At each end of its travel, a carriage on a column must run onto a rubber buffer, and this part holds the buffer on the column's flat side wall; 80 are needed a year. The carriage's cheek is 15 mm thick and passes 22 mm clear of the wall, the buffer is 40 mm across and 20 high with an M8 stud 20 mm long, a 5 mm limit-switch bracket sits on the part's outer face, and guide rails leave 250 mm of free wall between them. The drive can press with 3 kN, and at the lower end a failed hoist may drop the carriage with 240 J.

The stop is made in two forms, 40 a year of each: the upper block holds the rubber buffer, the lower one a shock absorber. Either has to meet the middle of the cheek, 22 + 7.5 = 29.5 mm from the wall. A 40 mm buffer there reaches out to 49.5 mm, so the upper block projects 50 mm and backs all of it. It is cut from 25 mm S235 plate, which is thick enough for the whole 20 mm stud in a tapped M8 hole.

Both blocks are 130 mm long. In each, two 11 mm holes, 52 mm either side of the middle, run right through from the outer face, so the same M10 screws hold the switch bracket. At 3 kN the tipping moment is 88 N m. Over the 12.5 mm from screw line to edge that is 7.1 kN, shared by two screws.

At the lower end, rubber would not take the 240 J drop: even if the force rose evenly over 15 mm of squeeze, it would peak at 32 kN. That is 76 kN on the two screws, which yield at 74 kN in class 8.8, and rubber stiffens as it flattens, so the true peak would be higher still. So the lower block holds a hydraulic shock absorber, M45 x 1.5 with 50 mm of stroke. Its thread reaches 52 mm from the wall, so this block projects 65 mm, with screws 15 mm longer. Its lock nut may be at most 58 mm across, to clear the wall. It must be rated for at least 400 J: the drop, and the carriage's 3 kN over the stroke. The force then stays near 10 kN, or 24 kN on the two screws. The drop still has to be tested. The brief names rubber for this end too, so the lead engineer has to agree to the absorber.

The absorber is set to stand 80 mm out of the block, 50 of it stroke, where rubber would stand 20. So this block sits 60 mm lower on the wall than one with rubber would; otherwise the cheek would meet the absorber 60 mm early, before the limit switch trips. Three neighbours have to suit. The wall's designer is asked to move the lower stop's two tapped M10 holes down 60 mm. The switch bracket's is asked for a lower bracket that reaches 60 mm higher, with its switch set 15 mm further through toward the cheek. The carriage's is asked to keep 50 mm free below everything it carries, for the absorber's stroke.

The model, in FreeCAD, builds each block as a piece of its own, and its result is the lower one:

```python
"""Lift stops. Their backs are on x = 0; the upper one carries a rubber buffer, the lower one a shock absorber."""

import FreeCAD as App
import Part
from FreeCAD import Vector

LUG = 15
CLEAR = {4: 4.5, 5: 5.5, 6: 6.6, 8: 9, 10: 11, 12: 13.5, 16: 17.5, 20: 22}
COLUMN_L = 350
SIDE_X = COLUMN_L / 2
RAIL_H = 20
STOP_L, STOP_H, STOP_SCREW_Y = 130, 25, 52
LOWER_OUT, ABSORBER_D = 65, 45  # the absorber's thread is M45 x 1.5
CHEEK_X = SIDE_X + RAIL_H + 2
UP = Vector(0, 0, 1)
RIGHT = Vector(1, 0, 0)


def lift_stop(out, thread_d):
    piece = Part.makeBox(out, STOP_L, STOP_H, Vector(0, -STOP_L / 2, -STOP_H / 2))
    holes = [Part.makeCylinder(CLEAR[10] / 2, out, Vector(0, y, 0), RIGHT) for y in (-STOP_SCREW_Y, STOP_SCREW_Y)]
    holes.append(Part.makeCylinder(thread_d / 2, STOP_H, Vector(CHEEK_X + LUG / 2 - SIDE_X, 0, -STOP_H / 2), UP))
    return piece.cut(holes)


lower = lift_stop(LOWER_OUT, ABSORBER_D)

result = lower
Part.show(result)
```
